The lift arm of a treatment table has two side plates, each with a lever that points down from the main pivot. A cross piece must join the two levers. In one of the table's two arms it also takes the push of the lift actuator.

Measured from the arm's centreline and from the cross piece's own axis:
- the plates' inner faces are at ±112 mm; the levers reach at least 19 mm to each side of the piece's axis where it meets them, and have no hole there;
- the actuator acts through an 8 mm thick lug that sits round the piece, 70 mm to one side of the centreline, with its pin 68 mm from the piece's axis;
- the push is 7.3 kN at most, of which 6.6 kN acts square to the lever.

The arm is welded and then coated in an oven. Both arms take the same piece, so 800 are needed a year.

The lug both bends and twists this piece, which calls for a round tube. Bending, taken as simply supported, is 7,300 x 182 x 42/224 = 249 Nm. The twist is 6,600 x 68 = 449 Nm, and the nearer plate takes about 365 Nm of it.

A 30 mm tube with a 6 mm wall then sees 108 MPa in bending and 79 MPa in shear, together about 174 MPa. In S355 that is half the yield. A 3 mm wall would reach about 257 MPa, too close for a part that holds up a patient. The 30 mm diameter leaves at least 4 mm of lever on each side for the weld.

The tube is sawn square to 224 mm and butts against the plates, so it also sets their spacing. Once welded it is closed at both ends. A 4 mm vent through one wall, 60 mm from the middle on the side away from the lug, lets hot gas out during welding and in the oven.

The model, in FreeCAD:

```python
"""Lever tube."""

import FreeCAD as App
import Part
from FreeCAD import Vector

LEVER_TUBE = (30, 6)
THICK = 8
VENT = 4
VENT_X = -60
ARM_Y = 116

diameter, wall = LEVER_TUBE
length = 2 * ARM_Y - THICK

start = Vector(-length / 2, 0, 0)
axis = Vector(1, 0, 0)
outer = Part.makeCylinder(diameter / 2, length, start, axis)
bore = Part.makeCylinder(diameter / 2 - wall, length, start, axis)
tube = outer.cut(bore)

# The vent goes through the lower wall only
vent = Part.makeCylinder(VENT / 2, 30, Vector(VENT_X, 0, 0), Vector(0, 0, -1))

result = tube.cut(vent)
Part.show(result)
```
